We need the column that raises and turns the head of a wafer robot, 300 a year. Take z = 0 at the shoulder of its foot.

The foot has a spigot 111.96 mm in diameter and 18 high, with M5 threads pointing outward at z = 9, every 60° from 0°. The head rests at z = 346 in a recess 130.04 mm in diameter and 2 deep. M5 screws come down through it on a 120 mm circle at 70, 90, 110, 250, 270 and 290°, reaching 11 mm below the seat. A 4 mm dowel at 80° on that circle clocks it.

The whole length slides through a plate with a 133 mm bore, and nothing may touch. Loose cables inside need 100 mm of width. The arms tilt the head with up to 30 N m, and the wafer, 600 mm out, must repeat within ±0.1 mm. The motor's torque peaks at 23 N m.

Stiffness and a true outside matter here, so the part is turned from thick 6061 tube and then drilled in a jig. The outside is 130 mm, which fits the head's recess and leaves 1.5 mm all round in the plate.

The bore is 110 mm. The 10 mm wall takes the ring of M5 threads in its middle with 2.5 mm of metal on each side. It is also stiff: 30 N m tilts the top by 30,000 × 346 / (69,000 × 6.83 × 10⁶) = 0.022 mrad, or 0.013 mm at the wafer.

The lower 19 mm is bored to 112 mm for the foot's spigot. The six radial screws there pass through the plate at the top of the stroke, so their heads are countersunk 0.3 mm below the surface. The dowel hole is a press fit, 8 mm deep.

CAD program (CadQuery, mm):

```python
"""Lift tube."""

import math
import cadquery as cq

CLEAR = {2: 2.4, 2.5: 2.9, 3: 3.4, 4: 4.5, 5: 5.5, 6: 6.6}
PITCH = {2: 0.4, 2.5: 0.45, 3: 0.5, 4: 0.7, 5: 0.8, 6: 1, 8: 1.25}
HEADS = {"ISO4762": {2.5: (4.5, 2.5), 3: (5.5, 3), 4: (7, 4), 5: (8.5, 5), 6: (10, 6)},
         "ISO7380": {2.5: (4.7, 1.4), 3: (5.7, 1.65), 4: (7.6, 2.2)},
         "ISO10642": {2: (4.48, 1.24), 3: (6.72, 1.86), 4: (8.96, 2.48), 5: (11.2, 3.1)}}
LEAD_IN = 0.5
PRESS = -0.02
T_STACK = 50
SEAT_Z = 32
BEARING_H = 15
CARRIAGE_Z = 34
FLOOR_T = 7
CARRIAGE_FLOOR = CARRIAGE_Z + FLOOR_T
FOOT_Z = CARRIAGE_FLOOR + SEAT_Z + T_STACK + BEARING_H
FOOT_T = 12
FOOT_SPIGOT = 112
FOOT_SPIGOT_H = 18
TUBE_D, TUBE_BORE, TUBE_PCD, TUBE_RADIAL = 130, 110, 120, 9
TUBE_Z = FOOT_Z + FOOT_T
TUBE_ANGLES = (70, 90, 110, 250, 270, 290)
TUBE_DOWEL = 80
TURRET_Z = 494
TURRET_RECESS = 2
TUBE_L = TURRET_Z + TURRET_RECESS - TUBE_Z


def polar(r, angle):
    return r * math.cos(math.radians(angle)), r * math.sin(math.radians(angle))


def tap_depth(size, engaged):
    """A blind thread, with three pitches of room under the screw."""
    return round(engaged + 3 * PITCH[size] + 0.4, 1)


TUBE_PROFILE = [(FOOT_SPIGOT / 2, 0), (TUBE_D / 2, 0), (TUBE_D / 2, TUBE_L), (TUBE_BORE / 2, TUBE_L), (TUBE_BORE / 2, FOOT_SPIGOT_H + 1), (FOOT_SPIGOT / 2, FOOT_SPIGOT_H + 1)]
TUBE_RADIAL_ANGLES, TUBE_SINK = range(0, 360, 60), 0.3

tube = (
    cq.Workplane("XZ")
    .polyline(TUBE_PROFILE)
    .close()
    .revolve(360, (0, 0), (0, 1))
)
tube = tube.faces("<Z").edges(cq.selectors.RadiusNthSelector(0)).chamfer(LEAD_IN)
tube = tube.faces(">Z").edges(cq.selectors.RadiusNthSelector(-1)).chamfer(LEAD_IN)

for angle in TUBE_RADIAL_ANGLES:
    side = cq.Plane(origin=(*polar(TUBE_D / 2, angle), TUBE_RADIAL), xDir=(0, 0, 1), normal=(*polar(1, angle), 0))
    tube = (
        tube.copyWorkplane(cq.Workplane(side))
        .pushPoints([(0, 0)])
        .cskHole(CLEAR[5], HEADS["ISO10642"][5][0] + 2 * TUBE_SINK, 90, depth=10)
    )

top = cq.Workplane("XY", origin=(0, 0, TUBE_L))
tube = (
    tube.copyWorkplane(top)
    .pushPoints([polar(TUBE_PCD / 2, a) for a in TUBE_ANGLES])
    .hole(5, tap_depth(5, 11))
)
tube = (
    tube.copyWorkplane(top)
    .pushPoints([polar(TUBE_PCD / 2, TUBE_DOWEL)])
    .hole(4 + PRESS, 8)
)

result = tube
```
